When a robot touches something, this part carries its pressure-sensitive edge and passes the push to two sprung rods. There is one at each end of the robot: 200 a year.

Datum: the middle of the front face; y across, depth backward.

- Edge: a rubber strip 20 mm high and 556 mm long, stuck on the front. Its lead has an M8 plug and goes back at y -25.
- Rods at y ±80 end in upright-pinned flat tongues, 6 mm thick and 14 mm wide. The 4 mm pins are 6 mm deep, and the tongues reach 5 mm beyond them.
- The rods slide separately, so the part swings ±3°. It must not bind then, or if the rods' spacing is slightly off.
- Rubber buffers, 20 mm across, stop it at y 0 and ±182.
- Load: 550 N backward at y 268.
- Outdoors, knocked often.

The strip sets the face, so I saw standard flat bar, 20 × 12 mm, to 556 mm. In 6061-T6 it is strong enough: a 550 N push at the tip bends it over the buffer's edge at y 192, 550 × 76 / 480 mm³ = 87 MPa, and about as much at the near rod, where a slot weakens it. The yield is about 275.

Each tongue enters a milled slot of 22 × 6.2 mm, with over 2 mm free at each side for the swing. It ends 1 mm short of the front face, so the strip lies flat.

One pin has a round 4.1 mm hole and is the pivot. The other has a slot that lets it float 1 mm either way. A full swing uses only 160 × (1 - cos 3°) = 0.2 mm of that, and the rest takes errors in spacing.

An 11 mm hole passes the lead's plug. The bar is anodised against weather.

CAD program (FreeCAD, mm):

```python
"""Bumper bar. It swivels on the pin of one rod; the other rod's pin floats in a slot."""

import FreeCAD as App
import Part
from FreeCAD import Vector

BUMPER_LENGTH = 556
BUMPER_T = 12
BUMPER_H = 20
BUMPER_LEAD_Y = -25
BUMPER_LEAD_HOLE = 11
GUIDE_Y = 80
TONGUE_SLOT = (22, 6.2)
BUMPER_PIN_HOLE = 4.1
BUMPER_FLOAT = 2


def slot(centre, spacing, width, across, through):
    """A slot along Y, with its end arcs' centres `spacing` apart."""
    along = Vector(0, 1, 0)
    a = centre + along * (spacing / 2)
    b = centre - along * (spacing / 2)
    side = across * (width / 2)
    tip = along * (width / 2)
    wire = Part.Wire([
        Part.LineSegment(a + side, b + side).toShape(),
        Part.Arc(b + side, b - tip, b - side).toShape(),
        Part.LineSegment(b - side, a - side).toShape(),
        Part.Arc(a - side, a + tip, a + side).toShape(),
    ])
    return Part.Face(wire).extrude(through)


bar = Part.makeBox(BUMPER_H, BUMPER_LENGTH, BUMPER_T, Vector(-BUMPER_H / 2, -BUMPER_LENGTH / 2, -BUMPER_T))

# under the safety edge
length, width = TONGUE_SLOT
for y in (GUIDE_Y, -GUIDE_Y):
    bar = bar.cut(slot(Vector(0, y, -BUMPER_T), length - width, width, Vector(1, 0, 0), Vector(0, 0, BUMPER_T)))

bar = bar.cut(Part.makeCylinder(BUMPER_PIN_HOLE / 2, BUMPER_H, Vector(-BUMPER_H / 2, GUIDE_Y, -BUMPER_T / 2), Vector(1, 0, 0)))
bar = bar.cut(slot(Vector(-BUMPER_H / 2, -GUIDE_Y, -BUMPER_T / 2), BUMPER_FLOAT, BUMPER_PIN_HOLE, Vector(0, 0, 1), Vector(BUMPER_H, 0, 0)))
bar = bar.cut(Part.makeCylinder(BUMPER_LEAD_HOLE / 2, BUMPER_T, Vector(0, BUMPER_LEAD_Y, -BUMPER_T)))

result = bar
Part.show(result)
```
